- Brings hose oil into the rod side of a grapple's cylinder.
- Welded to a barrel 95 mm outside, on a milled flat 46.5 mm from the axis and so about 19 mm wide. The flat is 30.4 mm long, with a 1 mm step at each end.
- An 8 mm hole in the flat leads inside, 39 mm from the barrel's open end. The part mustn't reach past that end.
- An elbow adapter screws in from outside: G3/8, 10 mm of thread, 22 mm hexagon, sealing on the face.
- 300 bar, 40 L/min.
- Mud, and knocks from small stones.
- One per cylinder, 150 a year.

A plain block does this job. I saw it from 30 mm square cold-drawn S355 bar, which welds to the barrel, and make it 40 mm tall.

The 30 mm face seats the adapter's hexagon, 25.4 mm over its corners. It leaves 6.7 mm of wall beside the thread, which at 300 bar sees about 30 x 16.7 / (2 x 6.7) = 37 MPa. The block overhangs the narrow flat by some 5 mm on each side, and the weld fills that corner against the round barrel. Lengthwise it has 0.4 mm of play in the flat, which is why the bar is cold-drawn, and it ends 24 mm short of the barrel's mouth.

The port has 12 mm of G3/8 thread. An 8 mm drilling goes on straight through and meets the hole in the barrel. The sealing face is milled and the thread cut after welding, in one setting, so that heat can't distort them. A sawn face would leak, so the block is sawn 1 mm too tall and milled down to 40 mm.

The part in CadQuery (millimetres):

```python
"""Rod port. x points outward from the barrel's flat at x = 0, and z along the barrel to its open end; the barrel's hole is at z = 15."""

from math import radians, tan
import cadquery as cq

G38 = 16.66  # ISO 228 G3/8
PORT_CORE = 15.25
PORT_TAP = 12
PORT_DEPTH = 14.5
OIL_D = 8
ROD_PORT = (40, 30, 30)
ON_PAD = (False, True, False)
ON_ROD_PORT = (ROD_PORT[0], 0, ROD_PORT[2] / 2)


def drilling(d, depth):
    """A hole inward from the port's face, ending in a twist drill's point."""
    return (
        cq.Workplane("XY", origin=ON_ROD_PORT)
        .polyline([(0, 0), (0, d / 2), (-depth, d / 2), (-depth - d / 2 / tan(radians(59)), 0)])
        .close()
        .revolve(360, (0, 0), (1, 0))
    )


result = (
    cq.Workplane("XY")
    .box(*ROD_PORT, centered=ON_PAD)
    .faces(">X")
    .workplane(origin=ON_ROD_PORT)
    .hole(G38, PORT_TAP)
    .cut(drilling(PORT_CORE, PORT_DEPTH))
    .faces(">X")
    .workplane(origin=ON_ROD_PORT)
    .hole(OIL_D)
)
```
